A stepper motor drives a pump shaft through this coupling with 3 N m, 4.5 N m at peak, at up to 300 rpm, and the motor must slide on and off from behind without anyone reaching the joint. Measured from the motor's mounting face, its 14 mm shaft ends at 32 mm and has a flat, 6 mm from the axis, from 7 mm on; the pump shaft's tang, milled from its 12 mm round to 6 mm thick with flats 10.4 mm wide, reaches from 35.5 to 43.5 mm, with a bearing at 44.5 mm. All this lies in a 26 mm bore that starts in front of the motor's 2 mm pilot; 50 couplings are needed a year.

The joint has to engage blind, so one end is a plain slot that slips over the tang and the other stays fixed on the motor. I turn it from 303 stainless, 24 mm in diameter, which leaves 1 mm all round in the bore.

The motor end is bored 14.02 mm, 27 mm deep. An M5 set screw, 14 mm from that end, bears on the flat; it is tightened on the bench.

The slot is 6.2 mm wide and 8 mm deep. Its 0.2 mm of play lets the tang enter and takes up small errors in line. The tang engages 7 mm and stays 1 mm off the slot's floor, so the motor can't push on the pump's bearings. Pressure at the edges of the tang's flats peaks at 4,500 ÷ (7 × 10.4² ÷ 6) = 4,500 ÷ 126 = 36 MPa. A 2 mm web separates bore and slot. The length of 37 mm ends 2 mm short of the bearing.

CAD program (FreeCAD, mm):

```python
"""Coupling. z points from the motor to the pump; z = 0 lies 31.5 mm in front of the motor's mounting face."""

import FreeCAD as App
import Part
from FreeCAD import Vector

RIGHT = Vector(1, 0, 0)
LEAD_IN = 0.5
TANG_T = 6
COUPLING_D, COUPLING_Z, COUPLING_WEB, COUPLING_PLAY, COUPLING_SCREW_Z = 24, (-26, 11), (1, 3), 0.2, -12
MOTOR_SHAFT = (14, 32)


def make_coupling():
    low, high = COUPLING_Z
    body = Part.makeCylinder(COUPLING_D / 2, high - low, Vector(0, 0, low))
    rims = [e for e in body.Edges if isinstance(e.Curve, Part.Circle)]
    coupling = body.makeChamfer(LEAD_IN, rims)

    bore_r = (MOTOR_SHAFT[0] + 0.02) / 2
    bore = Part.makeCylinder(bore_r, COUPLING_WEB[0] - low, Vector(0, 0, low))
    lead_in = Part.makeCone(bore_r + LEAD_IN, bore_r, LEAD_IN, Vector(0, 0, low))
    coupling = coupling.cut(bore).cut(lead_in)

    # The slot for the tang runs out past the rim on both sides
    slot_w = TANG_T + COUPLING_PLAY
    slot_l = COUPLING_D + 2
    slot = Part.makeBox(slot_w, slot_l, high - COUPLING_WEB[1] + 1, Vector(-slot_w / 2, -slot_l / 2, COUPLING_WEB[1]))
    coupling = coupling.cut(slot)

    # The screw hole goes through one wall only
    screw_hole = Part.makeCylinder(5 / 2, COUPLING_D / 2 + 1, Vector(0, 0, COUPLING_SCREW_Z), RIGHT)
    return coupling.cut(screw_hole).removeSplitter()


result = make_coupling()
Part.show(result)
```
